Output of a 1.47 N m servo. Heights in mm from the lower bearing's underside.
- Lower bearing: 12 outside, 0 to 3, inside the part. Upper: 6 bore, 9.4 to 11.9. Both slide on by hand.
- Driven by 11 teeth, module 0.5, 20°, shift +0.4, centres 11.0, from 2.0 to 6.45. A wheel of radius 7.24 turns above them, 6.45 to 8.85.
- Potentiometer shaft from below: 3 across, flats 2.46 apart, slit and springy, tip at 6.15.
- 2 mm grooved stop pin, 5 long, at radius 5.9; top at 9.0. At mid-travel it is opposite the driving pinion, and a flat of the potentiometer's shaft faces it; the part turns 100° each way from there.
- Cover: 6.2 hole up to 13.1; gear space 8.85 radius.
- Horn above it: 25-tooth parallel spline, 5.9 across, M3 screw. 74 N side load.
- We can't hob or broach that spline.
- Greased; 10,000 a year.

Gear, bearing seats and spline must share one axis, so they are one piece, turned from 16MnCr5 bar, case-hardened, and ground on both seats.

The gear has 33 teeth and a 4.2 mm face; 178 N acts at its pitch radius. Under it a 14.2 mm hub holds the lower bearing in a 12.005 mm pocket, with 1.1 mm of wall. The upper journal is 5.995 mm. Undercuts give the grinding wheel room to run out. The collar between is 6.8 mm, which clears the passing wheel by 0.36 mm.

The spline is started as milled flutes and rolled to form. It runs out in a 5 mm neck, the weakest section: with the M3 thread inside, stall gives 69 MPa in torsion.

A broached socket, 2.4 mm across its flats, takes the potentiometer's springy shaft without play, with a drilled space beyond it for chips. The stop pin's blind hole, 2.2 mm deep, lies among teeth that never mesh.

The part in build123d (millimetres):

```python
"""Output gear."""

import functools
import math
from build123d import *

LEAD_IN = 0.3
OUTPUT_WHEEL = (0.5, 33, -0.4, 0.02)
PRESSURE_ANGLE = 20
PIN_D = 2.0
SPLINE_TEETH, SPLINE_D, SPLINE_ROOT_D, SPLINE_LAND = 25, 5.9, 5.25, 0.1
SPLINE_Z, OUTPUT_TOP, SPLINE_CHAMFER = 38.65, 42.4, 0.4
HORN_THREAD, HORN_THREAD_L, HORN_DRILL_D, HORN_DRILL_L = 3, 5.0, 2.5, 6.4
OUTPUT_Z, OUTPUT_T, HUB_D, COLLAR_D, END_FLOAT = 27.6, 4.2, 14.2, 6.8, 0.15
NECK_D = 5.0
NECK_Z = 37.65
UPPER_BEARING, UPPER_BEARING_Z = (6, 10, 2.5), 35.0  # open MR106: bore, outside, width; 218 N static, 170 N at stall on a 20 mm horn
LOWER_BEARING, LOWER_BEARING_Z = (6, 12, 3), 25.6  # open MR126; 295 N static, 180 N at stall on a 20 mm horn
PUSH_FIT = 0.005  # the gear's ground seats slide by hand into the upper bearing and over the lower one
BEARING_RELIEF, RING_LAND, UNDERCUT_W, UNDERCUT_H = 0.25, 0.6, 0.5, 0.15  # undercuts for the grinding wheel
KEY_FLATS, KEY_W, KEY_R, SOCKET_L, CHIP_ROOM_D, CHIP_ROOM_L = 2.4, 3.2, 0.5, 3.2, 2.3, 0.8  # broached socket for the potentiometer
STOP_R = 5.9
STOP_PIN_IN = 2.2
JOURNAL_D, POCKET_D = UPPER_BEARING[0] - PUSH_FIT, LOWER_BEARING[1] + PUSH_FIT
COLLAR_Z = UPPER_BEARING_Z - END_FLOAT
SOCKET_Z = LOWER_BEARING_Z + LOWER_BEARING[2] + BEARING_RELIEF
ON_BASE = (Align.CENTER, Align.CENTER, Align.MIN)
UNDER = (Align.CENTER, Align.CENTER, Align.MAX)


def level(z):
    return Plane.XY.offset(z)


def tip_d(gear):
    module, teeth, shift, _ = gear
    return module * (teeth + 2 + 2 * shift)


def root_d(gear):
    module, teeth, shift, _ = gear
    return module * (teeth - 2.5 + 2 * shift)


def flank(gear, top_d):
    """One involute flank from the root up to top_d, as (radius, half the tooth's angle)."""
    module, teeth, shift, thinned = gear
    alpha = math.radians(PRESSURE_ANGLE)
    base_r, root_r = module * teeth / 2 * math.cos(alpha), root_d(gear) / 2
    at_pitch = (math.pi / 2 + 2 * shift * math.tan(alpha) - thinned / module) / teeth
    points = []
    for share in (0, 0.25, 0.6, 1):
        r = root_r + share * (top_d / 2 - root_r)
        roll = math.acos(min(base_r / r, 1))
        points.append((r, at_pitch + math.tan(alpha) - alpha - math.tan(roll) + roll))
    return points


def toothed(gear):
    """The outline of a spur gear, with a tooth on +x."""
    side, step = flank(gear, tip_d(gear)), 2 * math.pi / gear[1]
    polar = lambda r, a: (r * math.cos(a), r * math.sin(a))
    with BuildSketch() as outline:
        with BuildLine():
            for a in (k * step for k in range(gear[1])):
                rising = [polar(r, a - half) for r, half in side]
                falling = [polar(r, a + half) for r, half in reversed(side)]
                Spline(*rising)
                ThreePointArc(rising[-1], polar(side[-1][0], a), falling[0])
                Spline(*falling)
                ThreePointArc(falling[-1], polar(side[0][0], a + step / 2), polar(side[0][0], a + step - side[0][1]))
        make_face()
    return outline.sketch


def mouth(d, way):
    """What the lead-in takes off a bore of diameter d that runs from z = 0 up (way 1) or down (-1)."""
    with BuildPart() as cone:
        with BuildSketch(Plane.XZ):
            Polygon((0, 0), (d / 2 + LEAD_IN, 0), (0, way * (d / 2 + LEAD_IN)), align=None)
        revolve(axis=Axis.Z)
        Box(2 * d, 2 * d, 4 * LEAD_IN, mode=Mode.INTERSECT)
    return cone.part


def spline_corners():
    """The serration of the 25T horn spline, with a land on each crest and in each root."""
    step, crest, root = 2 * math.pi / SPLINE_TEETH, SPLINE_LAND / SPLINE_D, SPLINE_LAND / SPLINE_ROOT_D
    tooth = [(SPLINE_ROOT_D, root - step / 2), (SPLINE_D, -crest), (SPLINE_D, crest), (SPLINE_ROOT_D, step / 2 - root)]
    return [(d / 2 * math.cos(k * step + a), d / 2 * math.sin(k * step + a)) for k in range(SPLINE_TEETH) for d, a in tooth]


def drill_point(d, angle=140):
    return d / 2 / math.tan(math.radians(angle / 2))


@functools.cache
def make_output_gear():
    """Hub, gear, journal and spline in one, cut from bar; z = 0 is the hub's underside."""
    top, spline_z, neck_z, collar_z, gear_z, socket_z = (z - LOWER_BEARING_Z for z in (OUTPUT_TOP, SPLINE_Z, NECK_Z, COLLAR_Z, OUTPUT_Z, SOCKET_Z))
    spline_r, journal_r, pocket_r, pocket_l = SPLINE_D / 2, JOURNAL_D / 2, POCKET_D / 2, LOWER_BEARING[2]
    with BuildPart() as gear:
        # Spline for a 25T horn, with a lead-in
        with BuildSketch(level(spline_z)):
            Polygon(*spline_corners(), align=None)
        extrude(amount=top - spline_z)
        with BuildSketch(Plane.XZ):
            Polygon((spline_r - SPLINE_CHAMFER - 0.3, top + 0.3), (spline_r + 0.3, top - SPLINE_CHAMFER - 0.3), (spline_r + 0.3, top + 0.3), align=None)
        revolve(axis=Axis.Z, mode=Mode.SUBTRACT)
        # Hub, collar, undercut journal and neck, and the gear
        with BuildSketch(Plane.XZ):
            Polygon((0, 0), (HUB_D / 2, 0), (HUB_D / 2, gear_z + OUTPUT_T), (COLLAR_D / 2, gear_z + OUTPUT_T), (COLLAR_D / 2, collar_z),
                    (journal_r - UNDERCUT_H, collar_z), (journal_r - UNDERCUT_H, collar_z + UNDERCUT_W), (journal_r, collar_z + UNDERCUT_W),
                    (journal_r, neck_z - LEAD_IN), (journal_r - LEAD_IN, neck_z), (NECK_D / 2, neck_z), (NECK_D / 2, spline_z), (0, spline_z), align=None)
        revolve(axis=Axis.Z)
        extrude(level(gear_z) * toothed(OUTPUT_WHEEL), OUTPUT_T)
        # Undercut seat of the lower bearing, relieved over its inner ring
        Cylinder(pocket_r, pocket_l, align=ON_BASE, mode=Mode.SUBTRACT)
        add(mouth(POCKET_D, 1), mode=Mode.SUBTRACT)
        with Locations((0, 0, pocket_l)):
            Cylinder(pocket_r + UNDERCUT_H, UNDERCUT_W, align=UNDER, mode=Mode.SUBTRACT)
        Cylinder(pocket_r - RING_LAND, socket_z, align=ON_BASE, mode=Mode.SUBTRACT)
        # The potentiometer's socket, with a lead-in and room for the broach's chips
        with BuildSketch(level(socket_z)):
            RectangleRounded(KEY_W, KEY_FLATS, KEY_R)
        extrude(amount=SOCKET_L, mode=Mode.SUBTRACT)
        with Locations((0, 0, socket_z)):
            Cone(KEY_W / 2 + LEAD_IN, 0, KEY_W / 2 + LEAD_IN, align=ON_BASE, mode=Mode.SUBTRACT)
            Cylinder(CHIP_ROOM_D / 2, SOCKET_L + CHIP_ROOM_L, align=ON_BASE, mode=Mode.SUBTRACT)
            with Locations((0, 0, SOCKET_L + CHIP_ROOM_L)):
                Cone(CHIP_ROOM_D / 2, 0, drill_point(CHIP_ROOM_D), align=ON_BASE, mode=Mode.SUBTRACT)
        # Blind hole for the stop pin, among teeth that never mesh
        with Locations((0, STOP_R, gear_z + OUTPUT_T)):
            Cylinder(PIN_D / 2, STOP_PIN_IN, align=UNDER, mode=Mode.SUBTRACT)
            add(mouth(PIN_D, -1), mode=Mode.SUBTRACT)
            with Locations((0, 0, -STOP_PIN_IN)):
                Cone(0, PIN_D / 2, drill_point(PIN_D, 118), align=UNDER, mode=Mode.SUBTRACT)
        # M3 thread for the horn's screw
        with Locations((0, 0, top)):
            add(mouth(HORN_THREAD, -1), mode=Mode.SUBTRACT)
            Cylinder(HORN_THREAD / 2, HORN_THREAD_L, align=UNDER, mode=Mode.SUBTRACT)
            Cylinder(HORN_DRILL_D / 2, HORN_DRILL_L, align=UNDER, mode=Mode.SUBTRACT)
        with Locations((0, 0, top - HORN_DRILL_L)):
            Cone(0, HORN_DRILL_D / 2, drill_point(HORN_DRILL_D), align=UNDER, mode=Mode.SUBTRACT)
    return gear.part


result = make_output_gear()
```
